The last gear in a crawler's track drive turns the sprocket shaft. Two go in each crawler, 80 a year.

Heights are measured outward from the shaft bearing's outer face.

- Shaft: a 10 mm hexagon from 0 to 7.5 mm. The bearing's inner ring is 17.1 mm across, and the gear must rest on that ring alone.
- Mating gear: module 1.5, 24 teeth, 20°, from 2.5 to 11.5 mm, 43.5 mm from the shaft's axis. A 17-tooth pinion drives it, and the shaft must turn at half the pinion's speed.
- Room: 27.8 mm radius, from 2 to 12 mm high. Below 2 mm the side plate leaves only a 23 mm hole round the shaft. On the axis a 12 mm boss of the cover reaches down to 8.5 mm.
- Torque: 11 N m in service, 17 N m when the clutch slips.
- It runs in grease.

Half the speed of 17 teeth asks for 34, and (24 + 34) × 1.5 / 2 = 43.5 mm agrees with the given distance. The tips reach 27 mm, 0.8 mm inside the room.

At 17 N m the tooth force is 17 / 0.0255 = 667 N. Over the mating gear's full width of 9 mm that bends a tooth with 667 / (9 × 1.5 × 0.37) = 134 MPa. Quenched and tempered 42CrMo4 carries this easily. The flanks are nearer their limit. At 11 N m the tooth force is 431 N, and the pressure between the flanks is 190 × 2.5 × √(431 / (9 × 36) × 58 / 34) = 716 MPa; at 300 HV the steel stands about 770 MPa for good. At 17 N m it is 890 MPa, which the flanks stand for the short times that the clutch slips. So the gear needs no case hardening, and the teeth can be hobbed after heat treatment and need no grinding.

A hub of 17 mm diameter stands 2.5 mm out on the inside and meets only the bearing's inner ring. On the outside a recess of 15 mm diameter, 4 mm deep, clears the cover's boss by 1.5 mm all round. It is wider than the hexagon's corners, so a broach can pass right through. The hexagon is 10.04 mm across and 7.5 mm long, and the gear is bonded on it.

The part in build123d (millimetres):

```python
"""Drive gear. z points outward along the shaft's axis; the bearing's outer face, the brief's height 0, is at z = 30."""

import math
from build123d import *

X, Y, Z = Vector(1, 0, 0), Vector(0, 1, 0), Vector(0, 0, 1)
PLUG_BOSS_R = 6
SHAFT_END = 37.5
SPUR_M, SPUR_TEETH, GEAR_X = 1.5, (17, 24, 34), (32.5, 41.5)
DRIVE_HEX, DRIVE_BEARING_X = 10, (22, 30)  # the hexagon is measured across its flats


def polar(r, degrees):
    return r * math.cos(math.radians(degrees)), r * math.sin(math.radians(degrees))


def outline(points):
    """A sketch through the points; a third number rounds that corner, or chamfers it if negative."""
    with BuildSketch() as sketch:
        Polygon(*[p[:2] for p in points], align=None)
        for p in points:
            if len(p) > 2:
                corner = sketch.vertices().sort_by_distance((*p[:2], 0))[0]
                fillet(corner, p[2]) if p[2] > 0 else chamfer(corner, -p[2])
    face = sketch.sketch.face()
    return face if face.normal_at().Z > 0 else -face


def disc(u, v, r):
    return Face(Wire.make_circle(r, Plane((u, v, 0))))


def slab(face, axis, span, mode=Mode.ADD):
    """Extrudes an outline from span[0] to span[1] along x (drawn as y, z), y (drawn as x, z) or z."""
    plane = Plane.YZ.offset(span[0]) if axis is X else Plane.XZ.offset(-span[0]) if axis is Y else Plane.XY.offset(span[0])
    return extrude(plane * face, span[1] - span[0], dir=axis, mode=mode)


def cut(face, axis, span):
    slab(face, axis, span, Mode.SUBTRACT)


def flank(module, teeth, backlash=0.1):
    """Three points of an involute flank, root to tip, as (radius, radians from the tooth's middle); then the root radius."""
    pitch = module * teeth / 2
    base, root = pitch * math.cos(math.radians(20)), pitch - 1.25 * module
    involute = lambda r: math.tan(a := math.acos(min(base / r, 1))) - a
    half = lambda r: (math.pi * module - backlash) / (4 * pitch) + involute(pitch) - involute(r)
    return [(r, half(r)) for r in (max(base, root + 0.1), pitch + 0.1 * module, pitch + module)], root


def toothed(teeth, points, root):
    """A wheel's outline with a tooth on +x."""
    edges = []
    for k in range(teeth):
        spot = lambda r, a, k=k: Vector(polar(r, math.degrees(a) + 360 * k / teeth))
        rising, falling = [spot(r, -a) for r, a in points], [spot(r, a) for r, a in reversed(points)]
        foot = points[0][1]
        edges += [Edge.make_line(spot(root, -foot), rising[0]), Edge.make_three_point_arc(*rising), Edge.make_line(rising[2], falling[0]),
                  Edge.make_three_point_arc(*falling), Edge.make_line(falling[2], spot(root, foot)), Edge.make_line(spot(root, foot), spot(root, -foot, k + 1))]
    return Face(Wire(edges))


def spur(module, teeth):
    return toothed(teeth, *flank(module, teeth))


def hexagon(across):
    return outline([polar(across / math.sqrt(3), 60 * k) for k in range(6)])


with BuildPart() as p:
    slab(spur(SPUR_M, SPUR_TEETH[2]), Z, GEAR_X)
    slab(disc(0, 0, 8.5), Z, (DRIVE_BEARING_X[1], GEAR_X[0]))
    cut(disc(0, 0, PLUG_BOSS_R + 1.5), Z, (SHAFT_END, GEAR_X[1]))
    cut(hexagon(DRIVE_HEX + 0.04), Z, (DRIVE_BEARING_X[1], SHAFT_END))

result = p.part
```
